- Task: the push handle of a powered trolley. It slides up and down on the mast and carries a control box on its grip.
- Datum: the mast's centre line, at mid-height of two sleeves.
- Sleeves: 386 apart, each 80 long with a 25.4 mm bore.
- In each sleeve a clamp knob points outward at mid-height, with a 5.5 mm dog point. The handle must lock at four heights over 243 mm of travel, and must not pull out or drop through.
- The operator walks behind the trolley, whose rear end is 310 behind the mast.
- The grip is a rubber sleeve 250 long for a 25 mm bar.
- Force at the grip: 400 N fore and aft, from 382 kg on a ramp of 1 in 12 with rolling drag.
- Rain, and 600 a year.

Two legs and a grip in one line of tube need no joints, so this is a single U of stainless steel 304, 25 × 2 mm. It slides in the sleeves with no paint to scrape off.

Above the legs the tube leans back 61 degrees over 202 mm. That brings the grip 177 mm behind the mast, toward the operator. All bends have a 40 mm radius, which leaves 306 mm of straight bar for the 250 mm grip.

Fully out, the grip is 368 mm above the sleeves. Each leg takes 200 N × 368 mm = 74 N m. Over 770 mm³ that is 96 MPa, below half the steel's yield of about 205.

Four 6 mm holes in the inner side of each leg, 81 mm apart, take the dog points. A 4 mm cross hole near each end of the leg's travel takes a pin that meets the sleeve, so the handle can neither pull out nor drop through.

The part in CadQuery (millimetres):

```python
"""Handle. Two spring pins through each leg meet the sleeve at the ends of its travel.

x runs forward from the mast's centre line, y to the left and z up. The sleeves' mid-height is at z = 817 (KNOB_Z),
and the handle is drawn 17 above its lowest setting.
"""

import math
import cadquery as cq

SIDES = (-1, 1)  # right, left
HANDLE_LOW = -17
HANDLE_TRAVEL = 243
KNOB_Z = 817
SLEEVE_L = 80
HANDLE_Y, HANDLE_D, HANDLE_WALL, HANDLE_R = 193, 25, 2, 40
LEG_Z, CRANK, CRANK_L = (540, 901), 61, 202
SETTINGS = 4
SETTING_D = 6
SETTING_STEP = HANDLE_TRAVEL / (SETTINGS - 1)
STOP_PIN = (4, 30)  # one on each side of each sleeve
STOP_PINS_Z = (KNOB_Z - (SLEEVE_L + STOP_PIN[0]) / 2 - HANDLE_LOW - HANDLE_TRAVEL, KNOB_Z + (SLEEVE_L + STOP_PIN[0]) / 2 - HANDLE_LOW)


def polar(centre, r, angle):
    return centre[0] + r * math.cos(math.radians(angle)), centre[1] + r * math.sin(math.radians(angle))


GRIP_AT = polar((0, LEG_Z[1]), CRANK_L, 90 + CRANK)

corners = [(0, HANDLE_Y, LEG_Z[0]), (0, HANDLE_Y, LEG_Z[1]), (GRIP_AT[0], HANDLE_Y, GRIP_AT[1])]
path = cq.Wire.makePolygon([cq.Vector(x, -y, z) for x, y, z in corners] + [cq.Vector(*p) for p in corners[::-1]]).fillet(HANDLE_R)

stop_holes = (
    cq.Workplane("YZ")
    .pushPoints([(s * HANDLE_Y, z) for s in SIDES for z in STOP_PINS_Z])
    .circle(STOP_PIN[0] / 2)
    .extrude(HANDLE_D, both=True)
)

# through the inner wall of both legs
setting_holes = (
    cq.Workplane("XZ")
    .pushPoints([(0, KNOB_Z - HANDLE_LOW - k * SETTING_STEP) for k in range(SETTINGS)])
    .circle(SETTING_D / 2)
    .extrude(HANDLE_Y - HANDLE_D / 2 + 2 * HANDLE_WALL, both=True)
)

result = (
    cq.Workplane("XY", origin=(0, -HANDLE_Y, LEG_Z[0]))
    .circle(HANDLE_D / 2)
    .circle(HANDLE_D / 2 - HANDLE_WALL)
    .sweep(path)
    .cut(stop_holes)
    .cut(setting_holes)
)
```
